In the drive of a toy car's wheel, this middle gear takes its turn from a nylon pinion of 10 teeth at 10.55 mm and hands it to a nylon wheel of 36 teeth at 12.05 mm, slowing 3.2 and 3 times; all teeth are module 0.5 at 20 degrees, the small gears shifted by +0.2 and the large by -0.2. It runs on a fixed 2 mm steel pin between a boss at z = -0.15 and a wall at z = 8.3; the driving pinion spans z = -0.7 to 3.55, the driven wheel z = 3.7 to 7.7. It turns at up to 1,200 rpm in grease with 21 N mm at the motor's limit, a wheel stopped dead may bring an estimated 0.3 to 0.8 N m, and 800,000 are needed a year.

Both neighbours are nylon, so I choose acetal: the two plastics run on each other with less wear than either on itself. The ratios give 32 teeth on the large gear and 12 on the small one, moulded in one piece so that no joint has to carry the torque.

The large gear is 3 mm wide. The small one runs on to z = 8.15, past the full width of its partner, and leaves 0.3 mm of end play. Its bore of 2.1 mm turns freely on the pin.

At 21 N mm the small gear's teeth carry 21 / 3 = 7 N, or roughly 12 MPa at the root. A dead stop is another matter: by the same sum 0.3 N m would mean roughly 170 MPa, far beyond acetal's 65 or so. At 0.8 N m it would be roughly 460 MPa. So with nothing to limit the torque, as now, the teeth are 2.6 to 7 times too weak for a dead stop, and may strip. No plastic makes up for that, so this gear depends on a slipping clutch, which I ask of the 36-tooth wheel's designer: between that wheel's toothed rim and its hub, set to let go at 150 N mm, give or take 50. That is 100 / 3 = 33 to 200 / 3 = 67 N mm here, above the motor's 21, and keeps the root at 38 MPa or less. The clutch must stay within that wheel's 4 mm of width, as my large gear turns only 0.7 mm from its face; this gear's own shape then suits it. Until that wheel has its clutch, this gear mustn't be made. Samples must still be tested.

One face of the large gear is sunk 1.2 mm between hub and rim. That evens the walls, and gate stubs there can't touch a neighbour.

The model, in FreeCAD:

```python
"""Second gear."""

import FreeCAD as App
import Part
from FreeCAD import Vector
from math import acos, cos, degrees, pi, radians, sin, tan

PLAY = 0.1
PIN_D = 2
MODULE, PRESSURE_ANGLE, SHIFT, BACKLASH = 0.5, 20, 0.2, 0.03
MIDDLE_MESH = (10, 32)
LAST_MESH = (12, 36)
GEAR_W, GEAR_GAP, GEAR_FLOAT = 3, 0.7, 0.15
FIRST_Z = 33
SECOND_Z = FIRST_Z + GEAR_W + GEAR_GAP
OUTPUT_Z = SECOND_Z + GEAR_W + GEAR_GAP
OUTPUT_W, GEAR_BORE = 4, PIN_D + PLAY
GEAR_HUB_D = 4.8
GEAR_RIM = 1.3
GEAR_RELIEF = 1.2
COVER_Z = OUTPUT_Z + OUTPUT_W + 0.6


def polar(r, angle):
    return Vector(r * cos(radians(angle)), r * sin(radians(angle)), 0)


def teeth(count, shift):
    """Involute spur teeth, one of them on +x."""
    alpha, pitch_r = radians(PRESSURE_ANGLE), MODULE * count / 2
    base, tip, root = pitch_r * cos(alpha), pitch_r + MODULE * (1 + shift), pitch_r - MODULE * (1.25 - shift)
    foot, involute = max(base, root), lambda a: tan(a) - a

    def half(r):
        return degrees((pi / 2 + 2 * shift * tan(alpha) - BACKLASH / MODULE) / count + involute(alpha) - involute(acos(base / r)))

    flank = foot, (foot + tip) / 2, tip
    edges = []
    for k in range(count):
        mid = k * 360 / count
        low = [polar(r, mid - half(r)) for r in flank]
        high = [polar(r, mid + half(r)) for r in reversed(flank)]
        root_low = polar(root, mid - half(foot))
        root_high = polar(root, mid + half(foot))
        root_next = polar(root, mid + 360 / count - half(foot))
        if foot > root:
            edges.append(Part.makeLine(root_low, low[0]))
        edges.append(Part.Arc(*low).toShape())
        edges.append(Part.makeLine(low[-1], high[0]))
        edges.append(Part.Arc(*high).toShape())
        if foot > root:
            edges.append(Part.makeLine(high[-1], root_high))
        edges.append(Part.makeLine(root_high, root_next))
    return Part.Face(Part.Wire(edges))


def gear_web(count, hub_d):
    """The radii between which a wheel of so many teeth is relieved."""
    return hub_d / 2, MODULE * (count / 2 - 1.25 - SHIFT) - GEAR_RIM


def gear_relief(count, hub_d, depth):
    hub, rim = gear_web(count, hub_d)
    return Part.makeCone(rim, rim - 0.2, depth).cut(Part.makeCone(hub, hub + 0.2, depth))


wheel_teeth = MIDDLE_MESH[1]
pinion_teeth = LAST_MESH[0]
length = COVER_Z - GEAR_FLOAT - SECOND_Z

wheel = teeth(wheel_teeth, -SHIFT).extrude(Vector(0, 0, GEAR_W))
pinion = teeth(pinion_teeth, SHIFT).extrude(Vector(0, 0, length))
gear = wheel.fuse(pinion).removeSplitter()
gear = gear.cut(gear_relief(wheel_teeth, GEAR_HUB_D, GEAR_RELIEF))

# Bore, with a lead-in at the bottom
gear = gear.cut(Part.makeCylinder(GEAR_BORE / 2, length))
gear = gear.cut(Part.makeCone(GEAR_BORE / 2 + 0.2, GEAR_BORE / 2, 0.3))

result = gear.removeSplitter()
Part.show(result)
```
